This shaft carries a driven wheel of a guided vehicle and brings it up to 46 N m from a gearbox. Along its line, measured outward from the inner face of the arm that holds it, the gearbox's hollow output of 18 mm bore lies from -65 to 0, two 20 x 42 x 12 mm ball bearings at 8 to 20 and 28 to 40, and the wheel's 20 mm bore at 48 to 72, with 8 mm spacers between; gearbox and wheel both have keyways for 6 x 6 mm keys. The tyre's middle is at 37 mm and may carry 1.54 kN, the wheel must come off outward with the bearings left in place, and 400 shafts are made each year.

Everything sits on one line and goes on from the ends, so the shaft is turned from C45 bar, stepped down both ways from a 25 mm collar. The collar stops the first bearing at 8 mm. From there the 20 mm journals and the slightly smaller wheel seat run out to 71.5 mm.

That end is 0.5 mm short of the wheel's hub. A washer and a screw in the M8 thread therefore clamp hub, spacers and bearing rings against the collar, and the wheel comes off when the screw is out.

The gearbox end is 18 mm thick and reaches to -60 mm. Its keyway, 3.5 mm deep, is the weak place in torsion: taken as a 14.5 mm round, it sees 46,000/599 = 77 MPa, modest for C45. A 32 mm key drives there and a 20 mm key in the wheel. Both keyways face the same way, so they are milled in one set-up. The shaft is blackened.

The part in CadQuery (millimetres):

```python
"""Axle."""

from math import radians, tan
import cadquery as cq

ARM_T = 8
AXLE_D, AXLE_BEARING, SPACER_L = 20, (20, 42, 12), 8  # 6004
AXLE_COLLAR_Z = 1.5
BEARING_ZS = (ARM_T, ARM_T + AXLE_BEARING[2] + SPACER_L)
SEAT_END = BEARING_ZS[1] + AXLE_BEARING[2]
HUB_Z = SEAT_END + SPACER_L
HUB_L = 24
QUILL_D, QUILL_L = 18, 60
WHEEL_KEY = (6, 20)
QUILL_KEY = (6, 32)
QUILL_KEY_Z = -34
WHEEL_KEY_Z = HUB_Z + HUB_L / 2 - 0.5
AXLE_TAP = 20
PITCH = {3: 0.5, 4: 0.7, 5: 0.8, 6: 1, 8: 1.25, 10: 1.5, 12: 1.75}
CORE = {3: 2.5, 4: 3.3, 5: 4.2, 6: 5, 8: 6.8, 10: 8.5}  # tapping drills
PRESS = 0.01  # bearing journals, k5


def tapped(d, depth, z, way):
    """Section points of a blind tapped hole in an end face, from its mouth to the drill's point."""
    core, deep = CORE[d] / 2, depth + 3 * PITCH[d]
    return [(d / 2, z), (d / 2, z + way * depth), (core, z + way * depth), (core, z + way * deep), (0, z + way * (deep + core / tan(radians(59))))]


def key_depth(key):
    return {5: 3, 6: 3.5}[key[0]]  # DIN 6885


def keyseat(d, key, z):
    """A closed keyway on the +X side of a shaft."""
    return (
        cq.Workplane("YZ", origin=(d / 2 - key_depth(key), 0, z))
        .slot2D(key[1], key[0], 90)
        .extrude(key[0])
    )


journal, seat, quill, end = (AXLE_D + PRESS) / 2, AXLE_D / 2 - 0.02, QUILL_D / 2 - 0.01, HUB_Z + HUB_L - 0.5

result = (
    cq.Workplane("XZ")
    .polyline([
        (0, -QUILL_L), (quill - 1, -QUILL_L), (quill, -QUILL_L + 1),
        (quill, AXLE_COLLAR_Z), (12.5, AXLE_COLLAR_Z), (12.5, BEARING_ZS[0]), (journal, BEARING_ZS[0]),
        (journal, SEAT_END), (seat, SEAT_END), (seat, end - 1), (seat - 1, end),
        *tapped(8, AXLE_TAP, end, -1),
    ])
    .close()
    .revolve(360, (0, 0, 0), (0, 1, 0))
    .cut(keyseat(AXLE_D, WHEEL_KEY, WHEEL_KEY_Z))
    .cut(keyseat(QUILL_D, QUILL_KEY, QUILL_KEY_Z))
)
```
